Each end of a towed hull collector needs a side bracket that joins three cross tubes to the tow handle. Measured from the axle centre, the tubes are a 25.4 mm one at the axle, a 22.2 mm one 191 mm ahead and 39 mm up, and a 22.2 mm one 236 mm ahead and 123 mm down; the two smaller ones butt 510.3 mm from the machine's middle, the axle tube ends 0.8 mm short of that, 1/4 inch tie rods through all three draw the ends together, and the bracket has for its thickness from 494.3 mm, where the wheels' 35 mm thrust washer bears on it round the axle tube, to 530.3 mm, where the handle's saddles begin. The handle tube lies outside on two saddles, 2 mm thick under the tube, with round spigots 16 mm long, tapering from 11.2 mm across to 10.8 mm at the end, that enter the bracket. It is held with two 1/4 inch bolts through them, the rear one 21.5 mm ahead of the axle and the front one 164.5 mm from it, at several selectable angles, and in a snatch brings 200 N of pull ahead and, along the bolts, a couple of up to 660 N at each; 4,000 are needed a year, for left and right, outdoors.

The bracket must be stiff, weatherproof and full of sockets, so I mould it in 30% glass-filled nylon. A 4 mm web lies in the middle of a 36 mm depth, with the same ribs and sockets on both faces, so one mould serves left and right. Each tube has a socket 16 mm deep with 0.7 mm of play at the mouth and a lead-in cone. The two smaller tubes butt on the web, and 6.8 mm holes through it pass the rods.

Hexagon pockets take the handle's nuts on the inner face and the saddles' spigots on the outer. They are 11.45 mm across flats at the mouth, and draft narrows them to about 11.0 mm at the floor, so an 11.1 mm nut wedges and needs no spanner. Six front pockets on a 164.5 mm radius give handle angles from −5.6° to 33.3°. A large window between the tubes saves material, and ribs tie the bosses to the rim. The stress under the 660 N couple is still to be tested.

CAD program (CadQuery, mm):

```python
"""Bracket. One moulding for both sides: a web with the same ribs, sockets and nut pockets on each face.

The origin is the axle's centre in the mid-plane of the web, 512.3 from the machine's middle; -X is ahead and +Y up.
"""

import math
import cadquery as cq

DRAFT = 0.75
FINGER_SHAFT = cq.Vector(-191, 39)
LOWER_TUBE = cq.Vector(-236, -123)  # the lower of the two smaller tubes
RODS = (cq.Vector(), FINGER_SHAFT, LOWER_TUBE)
SHAFT_D = 25.4
TUBE_D = 22.2
BRACKET_HALF = 18
WEB_HALF = 2
RIB = 2.5
TAIL_R, FOOT_R, FOOT_L, TOP_L, TOP_SLOPE = 17, 15, 49, 196, 18
BRACKET_FRONT, BRACKET_RADII = [(-204, 15), (-208, 77)], [42, 200, 3.5, 12]
WINDOW = [(-168, 62), (-173, 0), (-161, -79), (-79, -37), (-84, 31)]
U_POCKET, U_POCKET_W = cq.Vector(-191, 62), 17
SOCKET_PLAY, LEAD_IN, BOLT_HOLE = 0.35, 1.2, 6.8
NUT_POCKET = 11.45  # its draft wedges a nut at the floor
REAR_BOLT, BOLT_SPAN = cq.Vector(-21.5, 0), 164.5
HANDLE_ANGLES = (-5.6, 0, 5.6, 11.2, 16.8, 33.3)  # the handle is set by moving the front bolt and its nut to another pocket
SPARE_POCKETS = [(-187, -104), (-66, -36)]
ROUND_BOSSES = [(-171, 66.5), (-73, 34)]
PEGS = [(-89, 42), (-55, 9)]
BRACKET_TIES = [((-202, 16), (-173.5, 16)), ((-200.5, 0), (-174.5, 0)), ((-198, -16), (-172, -16)), ((-195.5, -32), (-170, -32)),
                ((-185, 20), (-186, 30)), ((-78, -22), (-66, -36)), ((-81, 0), (-25, 0)),
                ((-44, 30), (-54, 10)), ((-54, 10), (-54, -44.5)), ((-50, 18), (-37, 13.5)), ((-37, 13.5), (-32, 26.5))]


def polar(start, distance, angle):
    """The point at a distance and angle from another."""
    a = math.radians(angle)
    return start + cq.Vector(distance * math.cos(a), distance * math.sin(a))


def rounded(wire, corners, radii):
    """A closed wire with a radius at each of the corners."""
    face = cq.Face.makeFromWires(wire)
    for corner, radius in zip(corners, radii):
        at = cq.Vector(corner)
        vertex = min(face.Vertices(), key=lambda v: (v.Center() - at).Length)
        face = face.fillet2D(radius, [vertex])
    return face.outerWire()


def circle(at, radius):
    return cq.Wire.makeCircle(radius, cq.Vector(at), cq.Vector(0, 0, 1))


def hexagon(at, flats):
    """A nut's outline, with a corner on +y."""
    return cq.Wire.makePolygon([polar(at, flats / math.sqrt(3), a) for a in range(30, 390, 60)], close=True)


def band(a, b, width):
    """A strip with round ends along a line."""
    a, b = cq.Vector(a), cq.Vector(b)
    run = b - a
    angle = math.degrees(math.atan2(run.y, run.x))
    return cq.Workplane("XY", origin=((a + b) * 0.5).toTuple()).slot2D(run.Length + width, width, angle).val()


def drafted(profile, height):
    return cq.Workplane("XY").add(profile).toPending().extrude(height, taper=DRAFT)


def pocket(profile, top, floor):
    """A drafted recess that has the profile's size at its mouth."""
    return drafted(profile, floor - top).translate((0, 0, top))


sockets = list(zip(RODS, (SHAFT_D, TUBE_D, TUBE_D)))
nuts = [REAR_BOLT, *(polar(REAR_BOLT, BOLT_SPAN, 180 + a) for a in HANDLE_ANGLES), *map(cq.Vector, SPARE_POCKETS)]
under = math.degrees(math.atan2(LOWER_TUBE.y, LOWER_TUBE.x) + math.acos((TAIL_R - FOOT_R) / LOWER_TUBE.Length))

tail_start = polar(cq.Vector(), TAIL_R, under)
tail_end = polar(cq.Vector(), TAIL_R, 90 - TOP_SLOPE)
foot_start = polar(LOWER_TUBE, FOOT_R, under)
foot_end = polar(LOWER_TUBE, FOOT_R, under - 200)
corners = [polar(foot_end, FOOT_L, under - 290), *BRACKET_FRONT, polar(tail_end, TOP_L, 180 - TOP_SLOPE)]
edge = (
    cq.Workplane("XY")
    .moveTo(tail_start.x, tail_start.y)
    .threePointArc(polar(cq.Vector(), TAIL_R, (under + 90 - TOP_SLOPE) / 2), tail_end)
    .polyline([*reversed(corners), foot_end], includeCurrent=True)
    .threePointArc(polar(LOWER_TUBE, FOOT_R, under - 100), foot_start)
    .close()
    .val()
)
outline = rounded(edge, corners, BRACKET_RADII)
window = rounded(cq.Workplane("XY").polyline(WINDOW).close().val(), WINDOW, [12] * len(WINDOW))
room, window_wall = outline.offset2D(-RIB)[0], window.offset2D(RIB)[0]
cradle_top = U_POCKET + cq.Vector(0, 30)
cradle = band(U_POCKET, cradle_top, U_POCKET_W)
cradle_wall = drafted(band(U_POCKET, cradle_top, U_POCKET_W + 2 * RIB), BRACKET_HALF).intersect(
    drafted(outline.offset2D(-1)[0], BRACKET_HALF)
)
ties = [band(a, b, 2) for a, b in BRACKET_TIES]
bosses = [circle(at, d / 2 + 3) for at, d in sockets] + [circle(at, 6.5) for at in ROUND_BOSSES]
bosses += [hexagon(at, NUT_POCKET + 4) for at in nuts] + [circle(at, 2.2) for at in PEGS]
recesses = [circle(at, d / 2 + SOCKET_PLAY) for at, d in sockets] + [circle(at, 4) for at in ROUND_BOSSES]
recesses += [hexagon(at, NUT_POCKET) for at in nuts]

bracket = drafted(outline, BRACKET_HALF).cut(pocket(room, BRACKET_HALF, WEB_HALF))
bracket = bracket.union(drafted(window_wall, BRACKET_HALF)).union(cradle_wall)
for profile in (*bosses, *ties):
    bracket = bracket.union(drafted(profile, BRACKET_HALF))
bracket = bracket.cut(pocket(window, BRACKET_HALF, 0))
for profile in (cradle, *recesses):
    bracket = bracket.cut(pocket(profile, BRACKET_HALF, WEB_HALF))
bracket = bracket.cut(cq.Workplane("XY").pushPoints([*RODS, *nuts]).circle(BOLT_HOLE / 2).extrude(BRACKET_HALF))
for at, d in sockets:  # lead-ins for the tube and for its rod
    for r, top in ((d / 2 + SOCKET_PLAY, BRACKET_HALF), (BOLT_HOLE / 2, WEB_HALF)):
        depth = 1.5 * LEAD_IN
        bracket = bracket.cut(
            cq.Workplane(obj=cq.Solid.makeCone(r - LEAD_IN / 2, r + LEAD_IN, depth, cq.Vector(at.x, at.y, top - depth)))
        )

result = bracket.mirror("XY", union=True)
```
